The tilt of our welding table is locked by a stud at each end, turned by a hand lever. In some positions the tabletop blocks a full turn, so the lever must pull off its drive, swing free and reset.

Datum is the stud's flange, square to its axis. From it rise a hexagon, 16 mm across flats and 5.5 mm long, and a round spigot, 15 mm in diameter, to 16 mm. A shoulder screw stands on the spigot, 8 mm in diameter and 16 mm long, with a 13 mm head. A spring of 10.4 mm diameter, 13 mm long as fitted, sits under that head and pushes the lever home. Lift is to end at 6 mm.

A bolt head 56 mm from the axis stands 4 mm above the datum, and a locking pin 60 mm away stands 10 mm above it.

Tightening takes 6 Nm, with at most 120 N from a gloved hand. Sparks and knocks are certain. We need 40,000 a year.

Lift and reset shape the inside. The hexagon socket is 5.8 mm deep, so a 6 mm lift frees it, and the lever can be set back every 60 degrees. Lifted, it is still guided by 4 mm of the spigot. A ledge 19 mm up carries the spring in a 15 mm recess, where four ribs meet the screw's head at the end of the lift.

The lever reaches 73 mm from the axis. Pushed at 60 mm, 6 Nm takes 6/0.06 = 100 N. The grip rises away from the hub, with its underside 43 mm above the flange at mid-length. That passes over the bolt head and pin and leaves room for gloved fingers.

PA6-GF30 is strong enough to drive the hexagon directly, and moulding forms the socket, recess and curved grip in one shot. The grip is hollow and open below, with 2.8 mm walls, as a solid one would sink and cool slowly. Every surface drafts along the stud's axis, so the mould needs no slides.

The part in FreeCAD (millimetres):

```python
"""Clamp lever. Origin on the hub's face, which sits on the stud's flange, z away from the flange, the grip toward +x. Pulled off the stud's hexagon, it swings free."""

import FreeCAD as App
import Part
from FreeCAD import Vector
from math import asin, cos, degrees, pi, radians, sin, tan

LEVER_HUB_D = 25
LEVER_TIP_D = 17
LEVER_REACH = 73
LEVER_BORE = 15
LEVER_EDGE_R = 3.5
LEVER_BACK = ((-14, 37), (26, 53), (75, 56))
LEVER_BELLY = ((10, 27), (39, 43), (75, 46))
LEVER_PARTING = LEVER_BELLY[0][1]
LEVER_WALL = 2.8  # the hollow under the grip
LEVER_HEX = 16
LEVER_HEX_L = 5.5
LEVER_PILOT_D = 15
LEVER_HEAD_L = 16
LEVER_PLAY, LEVER_LEDGE_Z, LEVER_LIFT, LEVER_RIB = 0.3, 19, 6, 2
GRIP_SCREW_D = 8
GRIP_SCREW_L = 16
GRIP_SPRING_D = 10.4
GRIP_SPRING_FITTED = LEVER_HEAD_L + GRIP_SCREW_L - LEVER_LEDGE_Z
DRAFT = 1

Z_AXIS = Vector(0, 0, 1)


def frustum(low, high):
    """A flat-sided solid between two outlines with matching corners."""
    outlines = [low, high]
    outlines += [[low[i - 1], low[i], high[i], high[i - 1]] for i in range(len(low))]
    faces = [Part.Face(Part.makePolygon(points + points[:1])) for points in outlines]
    return Part.makeSolid(Part.makeShell(faces))


def under(arc, drop=0):
    """All that lies below a side line of the lever, the line running on level behind the hub."""
    points = [Vector(x, -LEVER_HUB_D, z - drop) for x, z in arc]
    first, last = points[0], points[-1]
    rest = Part.makePolygon([
        last,
        Vector(last.x, last.y, 0),
        Vector(-LEVER_HUB_D, last.y, 0),
        Vector(-LEVER_HUB_D, last.y, first.z),
        first,
    ])
    profile = Part.Wire([Part.Arc(*points).toShape()] + rest.Edges)
    return Part.Face(profile).extrude(Vector(0, 2 * LEVER_HUB_D, 0))


def lever_form(wall=0):
    """The lever seen along its stud, raised with draft up to its curved back; with a wall, the room inside."""
    hub, tip = LEVER_HUB_D / 2 - wall, LEVER_TIP_D / 2 - wall
    tip_x = LEVER_REACH - LEVER_TIP_D / 2
    turn = asin((hub - tip) / tip_x)
    height = LEVER_BACK[-1][1]
    inset = height * tan(radians(DRAFT))

    def flank(r_hub, r_tip, z):
        return [
            Vector(0, 0, z),
            Vector(r_hub * sin(turn), -r_hub * cos(turn), z),
            Vector(tip_x + r_tip * sin(turn), -r_tip * cos(turn), z),
            Vector(tip_x, 0, z),
            Vector(tip_x + r_tip * sin(turn), r_tip * cos(turn), z),
            Vector(r_hub * sin(turn), r_hub * cos(turn), z),
        ]

    middle = frustum(flank(hub, tip, LEVER_PARTING),
                     flank(hub - inset, tip - inset, LEVER_PARTING + height))
    turn_deg = degrees(turn)
    heel_at, toe_at = Vector(0, 0, LEVER_PARTING), Vector(tip_x, 0, LEVER_PARTING)
    heel = Part.makeCone(hub, hub - inset, height, heel_at, Z_AXIS, 180 + 2 * turn_deg)
    heel.rotate(heel_at, Z_AXIS, 90 - turn_deg)
    toe = Part.makeCone(tip, tip - inset, height, toe_at, Z_AXIS, 180 - 2 * turn_deg)
    toe.rotate(toe_at, Z_AXIS, turn_deg - 90)

    form = middle.multiFuse([heel, toe]).removeSplitter()
    form = form.common(under(LEVER_BACK, wall)).Solids[0]
    back = [f for f in form.Faces if isinstance(f.Surface, Part.Cylinder)][0]
    return form.makeFillet(LEVER_EDGE_R - wall, back.Edges)


def lever_bore():
    """The recess for screw and spring; four ribs in it meet the screw's head at the end of the lift."""
    height = LEVER_BACK[-1][1]
    bore = Part.makeCone(LEVER_BORE / 2, LEVER_BORE / 2 + height * tan(radians(DRAFT / 2)), height,
                         Vector(0, 0, LEVER_LEDGE_Z))
    rib_l = GRIP_SPRING_FITTED - LEVER_LIFT
    start = GRIP_SPRING_D / 2 + LEVER_PLAY

    def outline(inset, z):
        x0, x1 = start + inset, start + 2 * LEVER_RIB - inset
        y = LEVER_RIB / 2 - inset
        return [Vector(x0, -y, z), Vector(x1, -y, z), Vector(x1, y, z), Vector(x0, y, z)]

    rib = frustum(outline(0, LEVER_LEDGE_Z),
                  outline(rib_l * tan(radians(DRAFT)), LEVER_LEDGE_Z + rib_l))
    for angle in (45, 135, 225, 315):
        bore = bore.cut(rib.rotated(Vector(0, 0, 0), Z_AXIS, angle))
    return bore


def lever_socket():
    """The room for the stud's hexagon and pilot, and for the screw through the ledge."""
    slope = tan(radians(DRAFT / 2))

    def hexagon(flat, z):
        r = flat / cos(pi / 6)
        return [Vector(r * cos(i * pi / 3), r * sin(i * pi / 3), z) for i in range(6)]

    flat, hex_l = (LEVER_HEX + LEVER_PLAY) / 2, LEVER_HEX_L + LEVER_PLAY
    socket = frustum(hexagon(flat, 0), hexagon(flat - hex_l * slope, hex_l))
    for d, depth in ((LEVER_PILOT_D, LEVER_HEAD_L + LEVER_PLAY), (GRIP_SCREW_D, LEVER_LEDGE_Z)):
        r = d / 2 + LEVER_PLAY
        socket = socket.fuse(Part.makeCone(r, r - depth * slope, depth))
    return socket.removeSplitter()


def lever_hub(height):
    """Its draft opens away from the stud's flange, to the full diameter at the parting."""
    radii = [LEVER_HUB_D / 2 + (z - LEVER_PARTING) * tan(radians(DRAFT)) for z in (0, height)]
    hub = Part.makeCone(*radii, height)
    hub.rotate(Vector(0, 0, 0), Z_AXIS, 180)
    return hub


# the hub is left standing where the room around it is cut from a wider block
block = Part.makeCylinder(0.75 * LEVER_HUB_D, LEVER_PARTING)
room = lever_form(LEVER_WALL).fuse(under(LEVER_BELLY)).cut(lever_hub(LEVER_REACH))
lever = lever_form().fuse(block).cut(room)
lever = lever.cut(lever_socket()).cut(lever_bore())

result = lever.removeSplitter()
Part.show(result)
```
